A satellite survey antenna, 195 mm across and 0.5 kg, has to stand upright on a rover's aluminium arm, and this piece joins the two. The datum is the arm's top face. The arm is a square tube, 20 mm deep and 20 mm wide with 2 mm walls, open at its end 16 mm beyond the stud's axis, with an 11 mm hole right through for an M10 lock nut 11.4 mm high underneath. The antenna has a 5/8-11 thread 21 mm deep in a flat base. Its aerial plug points down 45 mm off the axis and ends 4 mm below that base, and the lead needs about 25 mm below the plug to bend away above the arm. Rain reaches it, and a hand may push the antenna with 100 N, 30 mm above its base. The rover is built three times a year.

The lead sets the height. A body 55 mm long puts the plug's end 51 mm above the arm, so the lead can drop and turn with room to spare. The body is 20 mm across, as wide as the arm, which gives both the arm and the antenna a flat shoulder to sit on.

Stainless 303 turns freely and needs no coating on its threads. The stud is turned from bright bar on the lathe. A plain round body would give a spanner no hold while the lock nut is driven on, so two flats, 17 mm apart and 10 mm long, are milled halfway up the body after turning.

The tail is 10 mm across and 34 mm long: 20 mm of arm, 11.4 mm of nut and a little over. Only its last 17 mm is threaded, so the section under the shoulder stays full. A 100 N push 85 mm above the arm puts 8.5 Nm there, at most 87 MPa.

The arm is hollow for 16 mm between its walls, so tightening the nut on the bare tube would draw them in and leave the stud to work loose. The arm's designer is asked for an aluminium sleeve 16 mm long, 15 mm across and 10.5 mm in the bore; it slides into the arm's open end before the tail goes through.

On top, 18 mm fits the antenna's 21 mm hole, so the base meets the shoulder first. A 12.4 mm relief, 4.5 mm long, lets the 5/8-11 thread run out.

CAD program (build123d, mm):

```python
"""Antenna stud."""

from build123d import *

CH = 0.5  # lead-in chamfer
STUD_D, STUD_L, STUD_SHANK, STUD_TAIL, STUD_RELIEF, STUD_THREAD = 20, 55, 10, 34, (12.4, 4.5), (15.875, 25.4 / 11, 18)  # 5/8-11 UNC survey mount
STUD_FLATS = (17, 10)  # for a spanner, halfway up the body: across, length


def lathe_section(outside, inside=()):
    """Half section of a round piece from its (diameter, z) corners, both lists from the bottom up."""
    inside = inside or [(0, outside[0][1]), (0, outside[-1][1])]
    with BuildSketch(Plane.XZ) as section:
        Polygon(*[(d / 2, z) for d, z in [*outside, *inside[::-1]]], align=None)
    return section.sketch


def chamfered(d, low, high, size=CH):
    """Corners of a plain diameter with a chamfer at each end; a bore takes a negative size."""
    return [(d - 2 * size, low), (d, low + abs(size)), (d, high - abs(size)), (d - 2 * size, high)]


STUD_TOP = STUD_L + STUD_THREAD[2]
STUD_OUTSIDE = [*chamfered(STUD_SHANK, -STUD_TAIL, 0, 1)[:2], (STUD_SHANK, 0), *chamfered(STUD_D, 0, STUD_L), (STUD_RELIEF[0], STUD_L), (STUD_RELIEF[0], STUD_L + STUD_RELIEF[1]),
                (STUD_THREAD[0], STUD_L + STUD_RELIEF[1]), *chamfered(STUD_THREAD[0], 0, STUD_TOP, 1.5)[2:]]

with BuildPart() as stud:
    revolve(lathe_section(STUD_OUTSIDE), Axis.Z)
    with Locations(*[(0, side * (STUD_FLATS[0] + STUD_D) / 2, STUD_L / 2) for side in (1, -1)]):
        Box(STUD_D, STUD_D, STUD_FLATS[1], mode=Mode.SUBTRACT)

result = stud.part
```
